Coolant thrown off a grinding wheel flies over the back of the machine's bed. Design a screen that keeps it off the aisle there, standing on the bed's rear face.

That face has four M8 threads in a row, 14 mm below the bed's top edge. From the first one they lie at 0, 125, 255 and 380 mm. Below them a drain nipple, 48 mm in diameter, stands out of the face, with its middle 210 mm from the first thread and 54 mm below the bed's top. The screen should cover at least 400 mm of width, centred on that row, and reach at least 550 mm above the bed's top. A guard on the moving table passes 60 mm in front of the rear face, with a hose beside it, so nothing may stand forward of that face. Behind it there is room for 60 mm, except at the end by the wheel, where the fourth thread is. When the wheelhead is swung more than 21° toward the screen and fed forward, the wheel's guard passes through the plane of the rear face there. At the full 30° it comes in to 375 mm from the first thread, at about 360 to 465 mm above the bed's top. The screen carries no load but its own weight and the spray. One per machine, 120 a year.

A single 2 mm steel sheet does most of this, laser cut, bent twice and painted against the coolant. No tool has to be made for it.

It is 440 mm wide and 657 mm tall. Its lower edge lies 27 mm below the bed's top, 3 mm clear of the drain nipple, and 630 mm stand free above it. A flat sheet of that height would flutter, so both upright edges are folded back by 30 mm. The folds run the full height, except at a notch by the wheel, and point to the rear, away from the moving guard, so the front stays flush with the bed's face.

Four 9 mm holes, 13 mm above the lower edge, match the bed's threads. The outer two lie 30 mm from the folded edges, close to where the sheet is stiff.

A plain edge would stand in the way of the wheel's guard. It lies 410 mm from the first thread and the swung guard comes in to 375 mm, so they would overlap by 35 mm. Even a screen of the least width, 400 mm, would overlap it by 15 mm. That edge therefore has a notch 50 mm deep, from 340 to 485 mm above the bed's top, which leaves the guard 15 mm at the side and about 20 mm above and below.

A flap of oil-proof rubber closes the notch, 68 mm wide, 143 mm tall and 3 mm thick. Three M5 weld studs with washers and nuts hold it behind the sheet. It is 2 mm shorter than the notch, so the guard can push it through both ways. Only then does it stand forward of the bed's face, by 50 mm at most, and the guard on the table passes 60 mm away. One weak spot remains: through the 1 mm slit under the flap a little coolant can seep down the back of the sheet and drip into the aisle.

The notch also cuts through the fold that stiffens this edge. In its place a flat steel bar, 30 x 3 mm, is welded on edge behind the sheet, upright over the full height and 340 mm from the first thread, where it stays 35 mm clear of the guard. Its seams are short, so that the sheet stays flat, and lie on the side away from the flap. Bar and studs are welded on before the painting.

The sheet laps the outside of the bed. Through a dry joint, coolant that runs down the front would seep behind the bed's edge and drip into the aisle. A bead of oil-proof sealant therefore goes between sheet and bed, above the screws and over the full 440 mm, before the screws are tightened. To take the screen off, the bead has to be cut, and a new one laid afterwards.

The model, in build123d, of the steel screen with its bar and studs. The rubber flap and the sealant are added at assembly:

```python
"""Splash screen. x runs along the bed from its middle, y to the rear from the bed's rear face, z up from the floor.
The bed's top is at z = 810, and the first thread at x = -610."""

from build123d import *

CUT = Mode.SUBTRACT
STANDING = (Align.CENTER, Align.CENTER, Align.MIN)
SKETCH_PLANES = {"X": Plane.YZ, "Y": Plane.XZ, "Z": Plane.XY}
SIDES = {"+X": ((0, 1, 0), (1, 0, 0)), "-X": ((0, -1, 0), (-1, 0, 0)), "+Y": ((-1, 0, 0), (0, 1, 0)), "-Y": ((1, 0, 0), (0, -1, 0)),
         "+Z": ((1, 0, 0), (0, 0, 1)), "-Z": ((1, 0, 0), (0, 0, -1))}
CENTRE = [(0, 0)]


def span(size, at=0):
    return size if isinstance(size, (tuple, list)) else (at - size / 2, at + size / 2)


def length(ends):
    return abs(ends[1] - ends[0])


def grid(us, vs):
    return [(u, v) for u in us for v in vs]


def spot(axis, at, point):
    """A point from its place along an axis and its two other coordinates, in the order x, y, z."""
    k = "XYZ".index(axis)
    return (*point[:k], at, *point[k:2])


def on(side, at, points=CENTRE, frame=Pos(), turn=0):
    """Places on a face that looks to that side, with their z out of it."""
    return [frame * Plane(spot(side[1], at, point), *SIDES[side]).location * Rot(0, 0, turn) for point in points]


CLEAR = {4: 4.5, 5: 5.5, 6: 6.6, 8: 9, 10: 11, 12: 13.5, 16: 17.5}
SHEET = 2
SCREEN_X, SCREEN_Z = (-640, -200), (783, 1440)
SCREEN_SCREWS = grid((-610, -485, -355, -230), [796])  # a bead of sealant runs above them
NOTCH_X, NOTCH_Z = (-250, -190), (1150, 1295)  # lets the swung wheel guard through, past the edge at -200
BAR_X, BAR_W = (-273, -270), 30  # stiffens the sheet where the notch cuts the fold
FLAP_STUDS, STUD_D, STUD_L = grid([-260], (1165, 1222.5, 1280)), 5, 16  # hold the rubber flap that closes the notch


def outline(points):
    """A sketch through corners (u, v) or (u, v, radius)."""
    with BuildSketch(mode=Mode.PRIVATE) as sketch:
        Polygon(*[point[:2] for point in points], align=None)
        for u, v, *r in points:
            if any(r):
                fillet(sketch.vertices().sort_by_distance((u, v, 0))[0], r[0])
    return sketch.sketch


def corners(u, v, r=0):
    (u0, u1), (v0, v1) = span(u), span(v)
    return [(u0, v0, r), (u1, v0, r), (u1, v1, r), (u0, v1, r)]


def pull(sketch, ends, axis="Z", mode=Mode.ADD):
    start, way = min(span(ends)), spot(axis, 1, (0, 0))
    extrude(Pos(spot(axis, start, (0, 0))) * (SKETCH_PLANES[axis] * sketch), length(span(ends)), dir=way, mode=mode)


def prism(points, ends, axis="Z", mode=Mode.ADD):
    pull(outline(points), ends, axis, mode)


def rod(d, ends, points=CENTRE, axis="Z", mode=Mode.ADD):
    with Locations(*on("+" + axis, min(span(ends)), points)):
        Cylinder(d / 2, length(span(ends)), align=STANDING, mode=mode)


def bore(d, ends, points=CENTRE, axis="Z"):
    rod(d, ends, points, axis, CUT)


def folded(points, ends, axis="X", t=SHEET):
    """Sheet with one face along the points and its thickness on their left, bent to an inner radius of one thickness."""
    ways = [(Vector(b) - Vector(a)).normalized() for a, b in zip(points, points[1:])]
    near, far = [], []
    for point, before, after in zip(points, ways[:1] + ways, ways + ways[-1:]):
        turn, other = before.cross(after).Z, Vector(point) + Vector(0, 0, t).cross(before + after) / (1 + before.dot(after))
        radii = (0, 0) if abs(turn) < 1e-9 else (2 * t, t) if turn > 0 else (t, 2 * t)
        near.append((*point, radii[0]))
        far.append((other.X, other.Y, radii[1]))
    prism(near + far[::-1], ends, axis)


with BuildPart() as part:
    folded([(SCREEN_X[0], 30), (SCREEN_X[0], 0), (SCREEN_X[1], 0), (SCREEN_X[1], 30)], SCREEN_Z, "Z")
    bore(CLEAR[8], (0, SHEET), SCREEN_SCREWS, "Y")
    prism(corners(NOTCH_X, NOTCH_Z), 100, "Y", CUT)
    prism(corners(BAR_X, (SHEET, SHEET + BAR_W)), SCREEN_Z)
    rod(STUD_D, (SHEET, SHEET + STUD_L), FLAP_STUDS, "Y")

result = part.part
```
